- Spray tank of a drone: 30 L of pesticide or fertiliser, filled from above.
- Datum: frame centre, x aft, y right, z up from the ground.
- Its lower part hangs between beams 350 mm apart, whose tops are at z 577 at x = 0 and rise aft by 11°. The battery's face is at x = 138.
- It stands on three load cells, at x 86, y ±187, z 637 and at x -180, y 0, z 556. Each is held to the tank by an M6 thread in the tank; the side threads are at y ±183.
- Screwed on below with M4: two pumps (20 mm port, screws at ±33, ±31), a flow meter (±46, ±32), and a level gauge and a drain (16 mm holes, screws at ±19).
- A strainer basket, 105 mm across, hangs in the mouth, under a hand-turned cap.
- A 4 g landing puts 64 kg on the front support.
- Metal inserts can't be moulded in.
- Nothing may leak at a screw. 400 a year.

A closed 30 L shape with a neck, at 400 a year, points to rotational moulding. HDPE suits it and the chemicals. The wall is 3 mm, and outer edges are R14 so that the powder covers them evenly.

The upper body spreads over the beams to 402 wide. The sump below is 340, which leaves 5 a side. Its floor falls forward by 23° under the pumps, so little liquid stays behind, and the drain sits lower still.

Screws are the leak risk. Pins in the mould form 19 blind pockets, and the wall closes over each one. Threaded inserts are set in them hot afterwards, so only the ports and the mouth are cut through.

Each support has a moulded foot, 42 wide, centred at y ±179 on the sides to stay within the body. An R6 blend under the side ledges keeps the wall from thinning beside it. The neck is 140 across, with a coarse thread 3 deep and 8 in lead, which this process can form.

The model, in CadQuery:

```python
"""Tank."""

from math import cos, radians, tan
import cadquery as cq

FRAME_Z, SLOPE = 546, 11
TANK_WALL, TANK_R, TANK_TOP, TANK_Y, SUMP_Y, TANK_BACK, SHOULDER = 3, 14, 747, 201, 170, 135, 46
TANK_FACETS = [
    [(0, 0, TANK_TOP), (1, 0, TANK_TOP), (0, 1, TANK_TOP)], [(0, TANK_Y, 0), (1, TANK_Y, 0), (0, TANK_Y, 1)],
    [(0, TANK_Y, 727), (1, TANK_Y, 727), (0, 105, TANK_TOP)], [(TANK_BACK, 0, 0), (TANK_BACK, 1, 0), (TANK_BACK, 0, 1)],
    [(TANK_BACK, 0, 720), (TANK_BACK, 1, 720), (102, 0, TANK_TOP)], [(TANK_BACK, 172, 0), (TANK_BACK, 172, 1), (112, TANK_Y, 0)],
    [(-82, 0, TANK_TOP), (-82, 1, TANK_TOP), (-240, 0, 668)], [(-82, 105, TANK_TOP), (-240, 105, 668), (-57, TANK_Y, 727)],
    [(-240, 0, 668), (-240, 1, 668), (-260, 0, 634)], [(-260, 112, 634), (-160, TANK_Y, 570), (-150, TANK_Y, 672)],
    [(-260, 0, 634), (-260, 1, 634), (-160, 0, 562)]]
LEDGE_X, LEDGE_Z, LEDGE_BLEND = 38, 652, 6
SUMP_LOW, SUMP_KNEE, SUMP_HIGH = (-134, 372), (8, 432), (TANK_BACK, 545)
SUMP_FACETS = [
    [(0, SUMP_Y, 0), (1, SUMP_Y, 0), (0, SUMP_Y, 1)], [(0, 0, 690), (1, 0, 690), (0, 1, 690)], TANK_FACETS[3], [(-168, 0, 560), (-168, 1, 560), (-158, 0, 388)],
    *[[(a[0], 0, a[1]), (a[0], 1, a[1]), (b[0], 0, b[1])] for a, b in (((-158, 388), SUMP_LOW), (SUMP_LOW, SUMP_KNEE), (SUMP_KNEE, SUMP_HIGH))],
    [(-168, 140, 560), (-158, 140, 388), (-112, SUMP_Y, 560)], [(TANK_BACK, 140, 0), (TANK_BACK, 140, 1), (100, SUMP_Y, 0)]]
SUMP_PANEL, PANEL_DEEP = (-96, -50, 424, 464), 2.5
TANK_FOOT_D, SIDE_FOOT, FRONT_FOOT = 42, (86, 179, 637), (-180, 0, 556)
TANK_STUD_Y = 183
NECK_X, NECK_D, NECK_TOP = 6, 140, 798
MOUTH_D = 106
NECK_EDGE = 6
NECK_LEAD = 8
NECK_TURNS = 2
THREAD_Z = 770
THREAD_H = 3
THREAD_TIP = 1.6
PUMP_UP, PUMP_Y, PUMP_SCREW, PUMP_PORT = 100, 112, (33, 31), 20
METER_UP, METER_SCREW = 74, (46, 32)
GAUGE_UP = 60
DRAIN_UP = 25
GAUGE_Y = 42
GAUGE_D = 16
GAUGE_SCREW = 19
INSERTS, POCKET_SPARE, POCKET_ROUND, POCKET_FOOT = {4: (6, 8.5), 6: (10, 13.5)}, 1.5, 1, 1.1  # by their thread: the pocket's diameter, 0.4 under the knurl, and the insert's length
BOTH = (-1, 1)
FRAME = cq.Location((0, 0, FRAME_Z), (0, 1, 0), -SLOPE)


def four(x, y):
    return [(i * x, j * y) for i in BOTH for j in BOTH]


def together(parts):
    """Several parts on one workplane."""
    return cq.Workplane().newObject([part.val() for part in parts])


def block(x0, x1, z0, z1):
    """A block across the whole width of the tank."""
    return cq.Workplane(origin=(x0, 0, z0)).box(x1 - x0, 2 * TANK_Y, z1 - z0, centered=(False, True, False))


def offset(body, distance):
    """The solid inside the body's skin once that is moved out by the distance, or in where it is negative."""
    shells = body.solids().val().shell([], distance).Shells()
    solids = sorted((cq.Solid.makeSolid(shell) for shell in shells), key=lambda s: s.Volume())
    return cq.Workplane(obj=solids[-1] if distance > 0 else solids[0])


def faceted(facets, middle, inset=0.0):
    """The solid that the facets and their mirror images enclose round a point, set in by the inset."""
    solid = cq.Workplane(origin=middle).box(800, 800, 800)
    for corners in facets:
        for side in BOTH:
            a, b, c = (cq.Vector(x, side * y, z) for x, y, z in corners)
            out = (b - a).cross(c - a).normalized()
            out = out * (1 if out.dot(a - cq.Vector(*middle)) > 0 else -1)
            if side > 0 or abs(out.y) > 1e-6:
                beyond = cq.Workplane(cq.Plane(a - out * inset, b - a, out)).rect(4000, 4000).extrude(2000)
                solid = solid.cut(beyond)
    return solid


def along_frame(height):
    return [(FRAME * cq.Location((x, y, height))).toTuple()[0] for x, y in ((0, 0), (1, 0), (0, 1))]


def on_sump(low, high, up, y=0):
    """A place on the sump's underside: x up its slope, z out of the tank."""
    a, slope = cq.Vector(low[0], y, low[1]), cq.Vector(high[0] - low[0], 0, high[1] - low[1]).normalized()
    return cq.Location(cq.Plane(a + slope * up, slope, cq.Vector(0, 1, 0).cross(slope)))


PUMPS = [on_sump(SUMP_LOW, SUMP_KNEE, PUMP_UP, side * PUMP_Y) for side in BOTH]
METER, GAUGE, DRAIN = on_sump(SUMP_KNEE, SUMP_HIGH, METER_UP), *[on_sump(SUMP_LOW, SUMP_KNEE, up, GAUGE_Y) for up in (GAUGE_UP, DRAIN_UP)]
TANK_NUTS = [
    *[place * cq.Location((x, y, 0)) for place, pattern in ((PUMPS[0], PUMP_SCREW), (PUMPS[1], PUMP_SCREW), (METER, METER_SCREW)) for x, y in four(*pattern)],
    *[place * cq.Location((0, side * GAUGE_SCREW, 0)) for place in (GAUGE, DRAIN) for side in BOTH]]
FOOT_NUTS = [
    cq.Location(cq.Plane(cq.Vector(*spot), cq.Vector(1, 0, 0), cq.Vector(0, 0, -1)))
    for spot in (*[(SIDE_FOOT[0], side * TANK_STUD_Y, SIDE_FOOT[2]) for side in BOTH], FRONT_FOOT)]
TANK_HOLES = [(place, d) for places, d in ((PUMPS, PUMP_PORT), ([GAUGE, DRAIN], GAUGE_D)) for place in places]
TANK_FEET = [(SIDE_FOOT[0], -SIDE_FOOT[1], SIDE_FOOT[2]), SIDE_FOOT, FRONT_FOOT]


def thread_turn(crest, z):
    """One turn of the neck's 60 degree thread, from its crest to below its root."""
    deep = THREAD_H + 0.3
    half = THREAD_TIP / 2 + deep * tan(radians(30))
    helix = cq.Wire.makeHelix(NECK_LEAD, NECK_LEAD, crest, cq.Vector(0, 0, z))
    return (
        cq.Workplane("XZ")
        .moveTo(crest, z - THREAD_TIP / 2)
        .lineTo(crest, z + THREAD_TIP / 2)
        .lineTo(crest - deep, z + half)
        .lineTo(crest - deep, z - half)
        .close()
        .sweep(helix, isFrenet=True)
    )


def neck_thread(crest=NECK_D / 2 + THREAD_H):
    turn = thread_turn(crest, THREAD_Z)
    return [turn.translate((NECK_X, 0, k * NECK_LEAD)) for k in range(NECK_TURNS)]


def tank_skin():
    """The tank's outside as one solid."""
    upper = faceted([*TANK_FACETS, along_frame(SHOULDER)], (0, 0, 680), TANK_R)
    ledge = block(LEDGE_X - TANK_R, 200, 0, LEDGE_Z + TANK_R)
    sump = faceted(SUMP_FACETS, (0, 0, 560), TANK_R).cut(block(-200, -120, 620, 700))
    skin = offset(upper.cut(ledge).union(sump), TANK_R)

    r = TANK_FOOT_D / 2
    foot = cq.Workplane(origin=(r / 2, 0, 0)).slot2D(3 * r, 2 * r).extrude(70).faces("<Z").edges().fillet(7)
    feet = [foot.rotate((0, 0, 0), (0, 0, 1), inward).translate(spot) for spot, inward in zip(TANK_FEET, (90, -90, 0))]

    # a blend under each ledge keeps the wall from thinning in the corners beside the foot
    out, low = SUMP_Y + LEDGE_BLEND, LEDGE_Z - LEDGE_BLEND
    mid = LEDGE_BLEND * cos(radians(45))
    blend = (
        cq.Workplane("YZ", origin=(LEDGE_X - 1, 0, 0))
        .moveTo(SUMP_Y - 1, low)
        .lineTo(SUMP_Y, low)
        .threePointArc((out - mid, low + mid), (out, LEDGE_Z))
        .lineTo(out, LEDGE_Z + 1)
        .lineTo(SUMP_Y - 1, LEDGE_Z + 1)
        .close()
        .extrude(SIDE_FOOT[0] - LEDGE_X + 1)
    )

    r = NECK_D / 2
    neck = (
        cq.Workplane("XZ", origin=(NECK_X, 0, 0))
        .moveTo(0, TANK_TOP - 9)
        .lineTo(r + 8, TANK_TOP - 9)
        .lineTo(r + 8, TANK_TOP)
        .lineTo(r + 6, TANK_TOP)
        .tangentArcPoint((-6, 6))
        .lineTo(r, NECK_TOP - NECK_EDGE)
        .tangentArcPoint((-NECK_EDGE, NECK_EDGE))
        .lineTo(0, NECK_TOP)
        .close()
        .revolve(360, (0, 0), (0, 1))
    )
    return skin.union(together([*feet, blend, blend.mirror("XZ"), neck]))


def insert_pocket(size, wall=0):
    """An insert's blind pocket, or the wall that closes over it."""
    r, deep = INSERTS[size][0] / 2 + wall, INSERTS[size][1] + POCKET_SPARE + wall
    foot = [(r + POCKET_FOOT, 1), (r + POCKET_FOOT, 0.1 - wall), (r, -wall - POCKET_FOOT)] if wall else [(r, 1)]
    corner = POCKET_ROUND + wall
    profile = cq.Workplane("XZ").moveTo(0, 1)
    for x, z in foot:
        profile = profile.lineTo(x, z)
    return (
        profile.lineTo(r, corner - deep)
        .tangentArcPoint((-corner, -corner))
        .lineTo(0, -deep)
        .close()
        .revolve(360, (0, 0), (0, 1))
    )


def tank_dents(wall=0):
    """What reaches into the skin: the inserts' pockets, and a shallow panel in each side of the sump."""
    dents = []
    for size, places in ((4, TANK_NUTS), (6, FOOT_NUTS)):
        dent = insert_pocket(size, wall).val()
        dents += [cq.Workplane(obj=dent.moved(place)) for place in places]
    x0, x1, z0, z1 = SUMP_PANEL
    out, deep = 1.5 * wall, PANEL_DEEP + wall
    panel = (
        cq.Workplane("XZ", origin=((x0 + x1) / 2, deep - SUMP_Y, (z0 + z1) / 2))
        .rect(x1 - x0 + 2 * out, z1 - z0 + 2 * out)
        .extrude(deep + 2)
        .edges("|Y")
        .fillet(10 + out)
        .faces(">Y")
        .edges()
        .chamfer(deep + 0.5)
    )
    return together([*dents, panel, panel.mirror("XZ")])


skin = tank_skin()
outside = skin.union(together(neck_thread())).cut(tank_dents())
room = offset(skin, -TANK_WALL).cut(tank_dents(TANK_WALL))

tank = outside.cut(room)
for sink in neck_thread(NECK_D / 2 - TANK_WALL + 0.35):  # the wall sinks a little behind the thread
    tank = tank.cut(sink)
tank = tank.cut(cq.Workplane(origin=(NECK_X, 0, NECK_TOP)).circle(MOUTH_D / 2).extrude(-TANK_WALL - 1))
for place, d in TANK_HOLES:
    tank = tank.cut(cq.Workplane(cq.Plane(place)).workplane(offset=0.5).circle(d / 2).extrude(-TANK_WALL - 3.5))

result = tank
```
